Two lithium packs ride in a tray under a drone's body. Ten trays a year, for dusty, dripping tunnels.

Positions in mm from the craft's centre, y forward; all screws M3:
- Packs: 51 wide and 1.05 kg each, centred at x = ±26, between y = -181 and -11. They land at 3 g.
- Foam: a pad 4 thick, glued on the tray, keeps the packs off the screws' heads, and has windows over the tray's air slots. A bumper 2 thick lines the rack's wall, and another the fence.
- Two straps, 20 wide and 1 thick, pass down the packs' outer sides (x = ±51.5) and under the tray, at y = -52 and -125.
- Hanging posts: (±59, -42), (±59, -148)
- Rear plug rack, whose wall faces forward at y = -183: (±10, -176)
- Front fence, with feet 12 wide that reach y = 3: (±31.5, -1.5)
- Rangefinder below: (±20, -77)
- Buzzer: (59, -80)
- Rotor discs begin at x = ±77.
- The packs' undersides need air, and a chafed lead must not find bare metal.

Phenolic laminate insulates, so a chafed lead cannot short on it, and it is light. At 2.5 mm thick it is routed and drilled in one set-up.

The tray is 130 mm wide, clear of the rotors, and starts at the rack's wall. Two short tongues at the front support the fence's feet, so the rest can end at y = -7.

Slots 9 mm wide, with 7 mm bars between them, air the packs. They stop for three solid bands, which carry the load across to the posts and hold the rangefinder and rack. At 3 g the packs press with 62 N, or 31 N a side, 33 mm inboard of the posts: 1,020 N mm. The bands total 70 mm, which gives about 14 MPa, modest for this laminate.

Strap slots are 3.5 mm wide and hug the packs' sides. Every screw has a 3.4 mm hole.

The model, in CadQuery:

```python
"""Battery tray. x and y as on the craft."""

import cadquery as cq

CLEAR_M3 = 3.4
PACK_W = 51
PACK_X = 26
BAY_L, PACK_FRONT = 170, -11  # between the bumpers: it takes packs of 160 to 170, which the straps and the pad hold
TRAY_POST_X = 59
TRAY_POST_Y = (-42, -148)
TRAY_T, TRAY_W, TRAY_SLAT_X, TRAY_SLAT_W, TRAY_SLATS = 2.5, 130, 16, 9, [(-41, 40), (-127, 66)]
BUMPER_T = 2
TRAY_REAR, FENCE_Y = PACK_FRONT - BAY_L - BUMPER_T, PACK_FRONT + BUMPER_T
FENCE_W = 75
FENCE_TAB_W = 12
FENCE_TAB_L = 12
FENCE_SCREW_Y = 7.5
FENCE_SCREW_X = (FENCE_W - FENCE_TAB_W) / 2
STRAP_Y, STRAP_W, STRAP_T, STRAP_SLOT = (-52, -125), 20, 1, 3.5
STRAP_X = PACK_X + PACK_W / 2
RACK_SCREW_X = 10
RACK_SCREW_Y = TRAY_REAR + 7
BUZZER_SCREW = (59, -80)
RANGE_SCREW_X = 20
RANGE_DOWN_Y = -77
SIGNS = (1, -1)


def pairs(x, ys):
    return [(side * x, y) for y in ys for side in SIGNS]


TRAY_POSTS = pairs(TRAY_POST_X, TRAY_POST_Y)
RANGE_DOWN_SCREWS = pairs(RANGE_SCREW_X, [RANGE_DOWN_Y])
RACK_SCREWS, FENCE_SCREWS = pairs(RACK_SCREW_X, [RACK_SCREW_Y]), pairs(FENCE_SCREW_X, [FENCE_Y + FENCE_SCREW_Y])

tabs = (
    cq.Workplane("XY")
    .pushPoints(pairs(FENCE_SCREW_X, [FENCE_Y]))
    .rect(FENCE_TAB_W + 2, 2 * FENCE_TAB_L)
    .extrude(TRAY_T)
)

# the corners of the tabs, and those where they meet the front edge
tab_corners = cq.selectors.BoxSelector(
    (-FENCE_W / 2 - 2, FENCE_Y + BUMPER_T - 1, -1),
    (FENCE_W / 2 + 2, FENCE_Y + FENCE_TAB_L + 1, TRAY_T + 1),
)

tray = (
    cq.Workplane("XY", origin=(0, TRAY_REAR, 0))
    .box(TRAY_W, FENCE_Y + BUMPER_T - TRAY_REAR, TRAY_T, centered=(True, False, False))
    .edges("|Z")
    .fillet(6)
    .union(tabs)
    .edges("|Z")
    .edges(tab_corners)
    .fillet(3)
)

for y, length in TRAY_SLATS:
    tray = tray.cut(
        cq.Workplane("XY", origin=(0, y, 0))
        .rarray(TRAY_SLAT_X, 1, 6, 1)
        .slot2D(length, TRAY_SLAT_W, 90)
        .extrude(TRAY_T)
    )

tray = tray.cut(
    cq.Workplane("XY")
    .pushPoints(pairs(STRAP_X + STRAP_T / 2, STRAP_Y))
    .slot2D(STRAP_W + STRAP_SLOT, STRAP_SLOT, 90)
    .extrude(TRAY_T)
)

tray = tray.cut(
    cq.Workplane("XY")
    .pushPoints([*TRAY_POSTS, *RANGE_DOWN_SCREWS, *RACK_SCREWS, *FENCE_SCREWS, BUZZER_SCREW])
    .circle(CLEAR_M3 / 2)
    .extrude(TRAY_T)
)

result = tray
```
